Hold a robot's battery down on the floor of its housing, and keep it from sliding in any direction while the machine walks.

The pack is 74 mm wide (x), 68 mm long (y) and 38 mm high, and weighs 0.41 kg. It holds lithium-ion cells in a PVC sleeve, and its edges are rounded to 4 mm. It lies centred on a pad of soft closed-cell EPDM foam, 70 x 64 mm, that is 3 mm thick when free and should be squeezed to 2 mm. The floor is 1 mm aluminium sheet with 3.4 mm holes at x ±47, y 0, measured from the pack's centre. Screws come up from below and get their nuts from above. The pack's leads leave at its two y ends, at x 25 to 31 and 5 mm below the top, so keep clear of them.

Footfalls reach three times gravity, so count on 12 N in any direction. Staff must be able to change the pack with the lid off. Ten a year.

One folded piece can hold the pack on all sides. I cut a cross from 1 mm 5052 sheet by laser and bend it six times; ten a year need no tool for that.

The long arms, 30 mm wide, form a hat over the pack with 15 mm feet on the floor. The hat's underside is 40.1 mm up: 38 for the pack, 2 for the squeezed pad and 0.1 for the tape that lines the strap, so tightening the nuts sets the squeeze. The sides stand 0.3 mm off the pack. The feet have 4 mm holes, wider than the floor's, to take up bending errors.

The short arms, 40 mm wide, turn down over the pack's ends by about 14 mm. That stops it from sliding lengthwise. Their edges, at x ±20, pass the leads with 5 mm to spare.

The squeezed pad pushes up harder than any footfall: at 0.03 N/mm², its 70 x 64 mm give 134 N. With the 12 N that makes 146 N, or 73 N a side. The stiff pack presses on the arms close to their bends, so the feet bend most, at the nuts, where the hole leaves 26 mm of width: 73 N x 9.2 mm / 4.33 mm³ = 155 MPa. 5052-H32 yields at 160 MPa or more, so the strap holds, but with little in hand. The foam must therefore push back with no more than 0.03 N/mm² when squeezed to 2 mm.

Bare cut edges against the pack's PVC sleeve could wear through it and short the cells. So all edges of the flat cross are rounded to about 0.2 mm by hand before it is folded, and the strap's inside is then lined with 0.1 mm polyimide tape. At the sides the 0.3 mm of play leaves room for it. Over the pack the hat's extra 0.1 mm does. Without that, the tape would squeeze the pad to 1.9 mm, and the pad's push, about a tenth higher, would take the feet to some 170 MPa, which is past yield.

CAD program (build123d, mm):

```python
"""Battery strap."""

from build123d import *

SHEET = 1
BEND_R = 1
PACK = (74, 68, 38)
PAD_GAP = 2
STRAP_W, STRAP_FOOT, STRAP_TAB_W, STRAP_TAB, STRAP_PLAY, STRAP_SCREW_X, STRAP_HOLE = 30, 15, 40, 14, 0.3, 47, 4
TAPE_T = 0.1  # polyimide tape lines the inside; all edges are rounded to 0.2 before folding (neither is drawn)
FOOT = (Align.CENTER, Align.CENTER, Align.MIN)
STRAP_SCREWS = [(-STRAP_SCREW_X, 0), (STRAP_SCREW_X, 0)]


def holes(places, diameter, z, depth):
    """Holes along z, from z upward."""
    with Locations([(x, y, z) for x, y in places]):
        Cylinder(diameter / 2, depth, align=FOOT, mode=Mode.SUBTRACT)


def bent(points, thickness=SHEET, radius=BEND_R):
    """Section of a bent strip whose middle line has these corners."""
    with BuildSketch() as section:
        with BuildLine():
            FilletPolyline(*points, radius=radius + thickness / 2)
        trace(line_width=thickness)
    return section.sketch


STRAP_H = PAD_GAP + PACK[2] + TAPE_T  # floor to the underside of the strap

t = SHEET
leg, tab, top = PACK[0] / 2 + STRAP_PLAY + t / 2, PACK[1] / 2 + STRAP_PLAY + t / 2, STRAP_H + t / 2
hat = bent([(-leg - STRAP_FOOT, t / 2), (-leg, t / 2), (-leg, top), (leg, top), (leg, t / 2), (leg + STRAP_FOOT, t / 2)])
tabs = bent([(-tab, top - STRAP_TAB), (-tab, top), (tab, top), (tab, top - STRAP_TAB)])
with BuildPart() as strap:
    extrude(Plane.XZ * hat, amount=STRAP_W / 2, both=True)
    extrude(Plane.YZ * tabs, amount=STRAP_TAB_W / 2, both=True)
    holes(STRAP_SCREWS, STRAP_HOLE, 0, t)

result = strap.part
```
